- In a small planetary stage, this closes the carrier and holds the rear ends of the planet pins.
- Datum: the rear ends of the carrier's three posts.
- Pins: 3 mm on a 14.7 mm circle at 0°, 120°, 240°, reaching 1.4 behind the datum.
- Dowels in the posts: 2 mm on a 16 mm circle at 60°, 180°, 305°, also reaching 1.4.
- Sun gear, 7.8 mm over its teeth, turns through the middle.
- Fixed ring gear around it: 21.8 mm inside its teeth.
- Fixed thrust washer, 12 to 25.9 mm across, at 1.7 behind.
- Load: half of 300 N at each pin, reversing; 1,400 rpm. No play is allowed at the pins.
- Runs in grease. 5,000 a year.

Six pins with no play won't enter two pieces drilled apart. So plate and carrier are drilled small, clamped together, reamed in line and kept as a pair. The dowel at 305° is 5° off its even place, and the plate therefore goes back only as it was reamed.

It is turned from 42CrMo4 bar as sold, about 30 HRC, which can still be reamed and needs no hardening afterwards. The thickness is 1.5 mm, leaving 0.2 mm to the thrust washer. Between the chamfers each pin grips over about 0.9 mm, so 150 N gives 150 / (3 x 0.9) = 56 MPa, low for this steel.

The outside is 21 mm, to pass inside the ring gear's teeth. The 8.6 mm bore clears the sun by 0.4 mm. Between them the pin holes keep about 1.5 mm of wall, less the chamfers. The rear edges are chamfered by 0.3 mm.

The part in CadQuery (millimetres):

```python
"""Carrier plate. Holds the far ends of the input planets' pins, and is dowelled to the carrier's posts; the two are reamed together and stay a pair.
The front face, which lies on the posts, is at z = 0 and the rear face at z = -1.5; angles run anticlockwise as seen from the front."""

from math import cos, radians, sin
import cadquery as cq

EDGE, LEAD_IN = 0.2, 0.3
DOWEL_D = 2
PLANETS = 3
PIN_PRESS = 0.015
IN_PCD = 14.7  # the planets' teeth are shifted out, which leaves a rim of 1.3 tooth depths round the needles
CARRIER_D = 21
CARRIER_PLATE_T = 1.5
CARRIER_PLATE_BORE = 8.6
CARRIER_DOWEL_PCD = 16
CARRIER_DOWEL_ANGLES = 60, 180, 305  # one is set off, so that the plate goes on only as it was reamed with its carrier
IN_PIN_D = 3


def polar(radius, angle):
    return radius * cos(radians(angle)), radius * sin(radians(angle))


def spread(count, first=0):
    return [first + 360 * k / count for k in range(count)]


def on_circle(pcd, angles):
    """Places on a pitch circle."""
    return [polar(pcd / 2, a) for a in angles]


def dowel_hole(places, d):
    """A reamed hole with a lead-in, at each of the current points."""
    return places.cskHole(d, d + 2 * EDGE, 90)


plate = (
    cq.Workplane("XY")
    .circle(CARRIER_D / 2)
    .circle(CARRIER_PLATE_BORE / 2)
    .extrude(-CARRIER_PLATE_T)
    .faces("<Z")
    .edges()
    .chamfer(LEAD_IN)
)
plate = dowel_hole(plate.pushPoints(on_circle(IN_PCD, spread(PLANETS))), IN_PIN_D - PIN_PRESS)
plate = dowel_hole(plate.pushPoints(on_circle(CARRIER_DOWEL_PCD, CARRIER_DOWEL_ANGLES)), DOWEL_D)

result = plate
```
